A wire puzzle needs the captive piece that the player steers off a flat star of 2.5 mm wire. The piece straddles the star on edge, and its own wire runs along a channel 3.2 mm wide at the narrowest. It must slip through loose rings of 15.5 mm bore, then pass over a spiral with a ring lying on it, 7.8 mm thick together; the way round takes 60 mm of clear slot. Its open end is closed by one ring of 1.8 mm wire, 15.5 mm bore and 19.1 mm outside, which must swivel freely and stay on. Between that ring and the far end a child may pull with 70 N. Length is limited to 95 mm. Yearly need is 50,000, for indoor use in bare hands, with no sharp ends and no money for dies.

The slot comes first: 8 mm clears the 7.8 mm stack, and 2 mm wire on either side makes the hairpin 12 mm wide, 3.5 mm less than the rings' bore. The same wire has 1.2 mm to spare in the channel. Legs with 58 mm of straight give 62 mm of slot, and the whole piece is 79 mm long.

Each leg ends in a pear-shaped eye set square to the hairpin, so one ring threads both. Across the 12 mm over the eyes, the curved ring takes up 4.6 mm of height, and the eyes' 6 mm bore lets it swivel. With 35 N on each eye, bending in the eye reaches about 35 × 4 / 0.785 = 180 MPa, well within hard-drawn low-carbon steel. The ring also draws the legs together, which bends the nose; that needs a test.

A CNC bender curls both eyes, turns the wire a quarter and folds the nose. The cut ends stop 0.6 mm from their stems, too close for the ring to escape. Left square, they would have their outer edges 1.8 mm off the stems, where fingers catch them. That would miss the need for no sharp ends, so both ends of the cut wire are rounded by 0.3 mm before it is bent. Nickel plating comes last.

The model, in OpenSCAD:

```openscad
// Shuttle.

$fn = 96;

SHUTTLE_WIRE = 2;
BEND_BORE = 6;  // inside diameter of every eye and of the star's corners
END_GAP = 0.5;  // between a curled end and its stem, before the end is rounded
END_ROUND = 0.3;  // on both cut ends, where fingers reach them; done before bending
SLOT = 8;  // passes over the spiral with the inner ring laid flat on it, 7.8 thick
LEG = 58;
EYE_SPLAY = 25;
NOSE_R = (SLOT + SHUTTLE_WIRE) / 2;
EYE_R = (BEND_BORE + SHUTTLE_WIRE) / 2;
EYE_CURL = 180 + 2 * EYE_SPLAY;
EYE_SIDE = EYE_R * (2 * cos(EYE_SPLAY) - 1) / sin(EYE_SPLAY);  // centres the eye on its leg
EYE_Y = NOSE_R + LEG + EYE_SIDE * cos(EYE_SPLAY) + 2 * EYE_R * sin(EYE_SPLAY);

// Length of the straight end that closes an eye.
function tail(curl) =
    let (past = abs(curl) - 180)
    (BEND_BORE / 2 * (1 + cos(past)) - END_GAP) / sin(past);

// Angles of the facets of an arc, both ends included.
function turn(from, to) =
    let (n = ceil(abs(to - from) * $fn / 360))
    [for (i = [0 : n]) from + (to - from) * i / n];

// Section of the wire on the left leg, square to its heading in the YZ plane.
function section(y, z, heading, r = SHUTTLE_WIRE / 2) =
    [for (i = [0 : $fn - 1])
        let (t = 360 * i / $fn)
        [-NOSE_R + r * cos(t),
         y - r * sin(t) * sin(heading),
         z + r * sin(t) * cos(heading)]];

// Section of the wire on the nose, b degrees round from the left leg.
function nose_section(b, r = SHUTTLE_WIRE / 2) =
    [for (i = [0 : $fn - 1])
        let (t = 360 * i / $fn, d = NOSE_R - r * cos(t))
        [-d * cos(b), NOSE_R - d * sin(b), r * sin(t)]];

// Skin over a row of sections, closed at both ends.
module skin(sections) {
    n = len(sections[0]);
    last = len(sections) - 1;
    polyhedron(
        points = [for (s = sections) each s],
        faces = [
            [for (j = [0 : n - 1]) j],
            for (i = [0 : last - 1], j = [0 : n - 1])
                let (k = (j + 1) % n)
                [i * n + j, (i + 1) * n + j, (i + 1) * n + k, i * n + k],
            [for (j = [n - 1 : -1 : 0]) last * n + j]
        ],
        convexity = 6
    );
}

along = cos(EYE_SPLAY);
across = sin(EYE_SPLAY);
end = tail(EYE_CURL);

// leg and eye, from the nose up
side = [
    for (a = turn(0, EYE_SPLAY))
        section(NOSE_R + LEG + EYE_R * sin(a), EYE_R * (cos(a) - 1), -a),
    for (a = turn(-EYE_SPLAY, EYE_CURL - EYE_SPLAY))
        section(EYE_Y + EYE_R * sin(a), -EYE_R * cos(a), a),
    // the cut end
    for (a = turn(0, 90))
        let (l = end - END_ROUND * (1 - sin(a)))
        section(EYE_Y - EYE_R * across - l * along,
                EYE_R * along - l * across,
                180 + EYE_SPLAY,
                SHUTTLE_WIRE / 2 - END_ROUND * (1 - cos(a)))
];

// nose, its tip at the origin
nose = [for (b = turn(0, 180)) nose_section(b)];

skin([
    for (i = [len(side) - 1 : -1 : 0]) side[i],
    each nose,
    for (s = side) [for (p = s) [-p[0], p[1], p[2]]]
]);
```
